- Joins the top and bottom plates of a hand-pushed carriage, in front of the beam it runs on.
- Datum: the carriage's middle, and the bottom plate's underside as height 0. This part covers the near half.
- Both plates are 10 mm thick, with front edges in one plane, and end 54 from the middle. The top one's upper face is at 141. Each edge has M4 threads, 12 deep, at 27 and 45 from the middle, at heights 5 and 136.
- The beam's face is 2 mm behind that plane.
- A slider on the bottom plate runs in the beam's lower slot, with 0.1 mm of play toward the beam and away from it.
- An arm 40 mm wide swings through the carriage's middle and mustn't touch.
- A guide for the arm is held on the front by two M3 screws, 31.3 from the middle at heights 19 and 33.
- Load: 225 N, square to the plate toward the beam, at height 29.
- 15 a year.

With the slider's help left out, which is the worst case, the plate is a cantilever hanging from the top plate. The load acts 131 − 29 = 102 mm below the top plate's underside, which makes 23 N m. A section 33 mm wide and 10 thick has 550 mm³, so the stress is 42 MPa, against about 275 for 6061-T6.

The 33 mm runs from 21 to 54 from the middle. That leaves the arm 1 mm and ends flush with the carriage. The height is the full 141.

Four M4 screws hold it. The upper two work only 5 mm from the edge they pry on: 23 / 0.005 / 2 = 2.3 kN each, below the 3.9 kN proof load of a stainless M4. Counterbores 4.4 deep sink their heads. The guide's M3 threads go right through.

It is milled from plate in two set-ups, with no contour but the rectangle.

The model, in build123d:

```python
"""Near side plate."""

import math
from collections import namedtuple
from build123d import *

TO_COPPER = (1, 0, 0)
FAR = (0, 1, 0)
ON = (Align.CENTER, Align.CENTER, Align.MIN)
PITCH = {2.5: 0.45, 3: 0.5, 4: 0.7, 5: 0.8, 6: 1, 8: 1.25}
CLEARANCE = {3: 3.4, 4: 4.5, 5: 5.5, 6: 6.6, 8: 9}
SUNK_HEAD = 2.24  # ISO 10642: across, in thread diameters
COUNTERBORE = {4: (7.5, 4.4), 5: (9.5, 5.4)}  # across, deep
DRILL_POINT = 118
PILOT_PAST = 2.5  # pitches of drilled hole under a blind thread
REAM_STOCK, REAM_PAST = 0.2, 1  # a reamed hole is drilled so much smaller and, if blind, so much deeper
LEAD_IN = 0.3
Holes = namedtuple("Holes", "kind size depth way places blind", defaults=[False])
BEAM_H = 80
BEAM_Z = 565
BEAM_TOP = BEAM_Z + BEAM_H / 2
BLOCK_H = 24
PLATE_T = 2
CARRIAGE_HALF = 54
CARRIAGE_T = 10
TOP_PLATE_Z = BEAM_TOP + BLOCK_H
CARRIAGE_TOP = TOP_PLATE_Z + CARRIAGE_T
BOTTOM_PLATE_Z = 498
SIDE_PLATE_IN, SIDE_PLATE_H = 21, CARRIAGE_TOP - BOTTOM_PLATE_Z
SIDE_SCREWS_Y = (27, 45)  # in the middle of the top plate's edge
ANGLE_TOP = 538
GUIDE_PLAY = 0.3
GUIDE_H = 28
GUIDE_SCREW_OUT = 11
GUIDE_SCREWS_Z = (-7, 7)
ARM_W = 40


def facing(point, way, x=None):
    """A place whose z points along way."""
    return Location(Plane(point, x_dir=x or (TO_COPPER if abs(way[0]) < 0.5 else FAR), z_dir=way))


def drill_point(d):
    return d / 2 / math.tan(math.radians(DRILL_POINT / 2))


def pilot(row):
    """Size and depth of the drill that opens a row of holes."""
    if row.kind == "tap":
        return round(row.size - PITCH[row.size], 1), row.depth + PILOT_PAST * PITCH[row.size] * row.blind
    if row.kind == "ream":
        return round(row.size - REAM_STOCK, 1), row.depth + REAM_PAST * row.blind
    return row.size if row.kind in ("drill", "pocket") else CLEARANCE[row.size], row.depth


def has_lead_in(row):
    """Only reamed holes deeper than PLATE_T have one."""
    return row.kind == "ream" and row.depth > PLATE_T


def cut_holes(table):
    """Cuts a table of holes into the part that is being built."""
    for row in table:
        d, deep = pilot(row)
        with Locations(*[facing(place, row.way) for place in row.places]):
            Cylinder((row.size if row.kind in ("tap", "ream") else d) / 2, row.depth, align=ON, mode=Mode.SUBTRACT)
            if row.blind:
                Cylinder(d / 2, deep, align=ON, mode=Mode.SUBTRACT)
                with Locations((0, 0, deep)):
                    Cone(d / 2, 0, drill_point(d), align=ON, mode=Mode.SUBTRACT)
            if row.kind == "counterbore":
                Cylinder(COUNTERBORE[row.size][0] / 2, COUNTERBORE[row.size][1], align=ON, mode=Mode.SUBTRACT)
            if row.kind == "countersink":
                Cone(SUNK_HEAD * row.size / 2, d / 2, (SUNK_HEAD * row.size - d) / 2, align=ON, mode=Mode.SUBTRACT)
            if has_lead_in(row):
                Cone(row.size / 2 + LEAD_IN, row.size / 2, LEAD_IN, align=ON, mode=Mode.SUBTRACT)


def side_plate_holes(side):
    return [
        Holes("counterbore", 4, CARRIAGE_T, TO_COPPER, [(-CARRIAGE_T, side * y, z) for z in (CARRIAGE_T / 2, SIDE_PLATE_H - CARRIAGE_T / 2) for y in SIDE_SCREWS_Y]),
        Holes("tap", 3, CARRIAGE_T, TO_COPPER, [(-CARRIAGE_T, side * (ARM_W / 2 + GUIDE_PLAY + GUIDE_SCREW_OUT), ANGLE_TOP - GUIDE_H / 2 + z - BOTTOM_PLATE_Z) for z in GUIDE_SCREWS_Z]),
    ]


def make_far_side_plate():
    with BuildPart() as plate:
        with Locations((0, SIDE_PLATE_IN, 0)):
            Box(CARRIAGE_T, CARRIAGE_HALF - SIDE_PLATE_IN, SIDE_PLATE_H, align=(Align.MAX, Align.MIN, Align.MIN))
        cut_holes(side_plate_holes(1))
    return plate.part


with BuildPart() as plate:
    mirror(make_far_side_plate(), about=Plane.XZ)

result = plate.part
```
